Four flexible boots stand between a mixer's fixed deck and its tipping tray and pull the tray gently toward level. 8,000 are needed a year. Datum: the lower seat, z up.

- Position: 88 mm from the tray's pivot axis, with the upper fixing 22.5 mm above the pivot. The tray tips 20° in any direction, up to 30 times a minute for days, so the upper end moves 31 mm down and 29 mm up from level and leans with it.
- Lower fixing: a 17.6 mm spigot, 1 mm high, under a 22 mm flange that presses on a flat seat.
- Upper fixing at z 77.2, tray level: a 6 mm stem with a groove 4.2 mm long above a 13 mm head; the boot is pushed on.
- Pull: 10 N at most at either end of travel.
- Air must get in and out; both fixings are closed.
- A larger bellows stands 31 mm from the boot's axis.
- Water, 70% ethanol, 4 to 50 °C.

Up to 30 waves a minute for days calls for soft folds: EPDM at 40 Shore A, moulded on a mandrel and stripped off.

Five folds at 15 mm pitch, 38 mm across, share the travel. The outer side moves most, (88 + 19) × sin 20° + 22.5 × (1 − cos 20°) = 38 mm, which closes the pitch there to 15 − 38/5 = 7.4 mm on average. The crests are 6.4 mm high, which leaves 1 mm. The top folds take more than an even share of the lean, though, so their crests may touch: to be tested at full tilt. The wall is 1 mm at the roots and thicker at the crests. That makes the inside blunt, and the 17 mm mouth has to stretch less over the mandrel. I estimate a pull of 8 N, to be tested.

The mouth is 0.6 mm tighter than the spigot, and its 1.3 mm lip is squeezed to 1 mm. The neck has a 5.6 mm bore for the 6 mm stem and is 4.5 mm long for the 4.2 mm groove. Two 2 mm holes near the top let it breathe.

CAD program (build123d, mm):

```python
"""Boot."""

from math import acos, atan2, cos, hypot, sin
from build123d import *

EDGE = 0.5
TOP_Z = 74
DECK_T = 1.5
DECK_SINK = 1.2
DECK_UNDER = TOP_Z - DECK_SINK
DECK_Z = DECK_UNDER + DECK_T
PIVOT_Z, TRAY_Z = 131, 25.5  # the pivot above the bench, and the tray's underside above the pivot
BELLOWS_H = PIVOT_Z + TRAY_Z - DECK_Z
SQUEEZE = 0.3
BOOT_CREST = 19
BOOT_ROOT = 9.5
BOOT_WALL = 1
BOOT_PITCH = 15
SEAT_T = 2
BOOT_LIP = 1.3
CLAMP_D = 22
SPIGOT_D = 17.6
STEM_HEX = 3
STEM_D = 6
STEM_HEAD = 13
BOOT_NECK = 4.5
VENT = 2
BOOT_L = BELLOWS_H - SEAT_T - STEM_HEX


def folds(crest, root, crest_r, root_r, first, pitch, count):
    """Ring folds as arcs in (r, z), each by its start, apex and end; straight flanks join them."""
    across = crest - crest_r - root - root_r
    a = atan2(pitch / 2, -across) - acos((crest_r + root_r) / hypot(across, pitch / 2))
    turns = [(*((root, -root_r) if k % 2 else (crest, crest_r)), first + k * pitch / 2) for k in range(2 * count - 1)]
    return [[(apex - r + r * cos(a), z - abs(r) * sin(a)), (apex, z), (apex - r + r * cos(a), z + abs(r) * sin(a))] for apex, r, z in turns]


def draw_folds(arcs):
    for arc in arcs:
        ThreePointArc(*arc)
    for below, above in zip(arcs, arcs[1:]):
        Line(below[-1], above[0])
    return arcs[0][0], arcs[-1][-1]


vented = True

first, ledge = 5.5, BOOT_L - BOOT_NECK
mouth, lip, bore, neck = SPIGOT_D / 2 - SQUEEZE, CLAMP_D / 2 + EDGE, STEM_D / 2 - 0.2, STEM_HEAD / 2 + EDGE
skins = [folds(crest - t, BOOT_ROOT - t, 3.2 - t, 1.5 + t, first, BOOT_PITCH, 5) for crest, t in ((BOOT_CREST, 0), (BOOT_CREST - 1.6, BOOT_WALL))]  # blunt inside, to strip off the mandrel
with BuildPart() as boot:
    with BuildSketch(Plane.XZ):
        with BuildLine():
            outer, inner = map(draw_folds, skins)
            Polyline(outer[0], (lip, 0), (mouth, 0), (mouth, BOOT_LIP), (lip, BOOT_LIP), inner[0])  # squeezed between clamp and seat
            Polyline(outer[-1], (neck + 1, ledge + 1.2), (neck, ledge + 2.2), (neck, BOOT_L), (bore, BOOT_L), (bore, ledge), (neck, ledge), inner[-1])  # buttoned onto its stem
        make_face()
    revolve(axis=Axis.Z)
    if vented:  # it breathes to the outside, under the tray
        with Locations((0, 0, first + 3.5 * BOOT_PITCH)):
            Cylinder(VENT / 2, 2 * BOOT_CREST, rotation=(90, 0, 0), mode=Mode.SUBTRACT)

result = boot.part
```
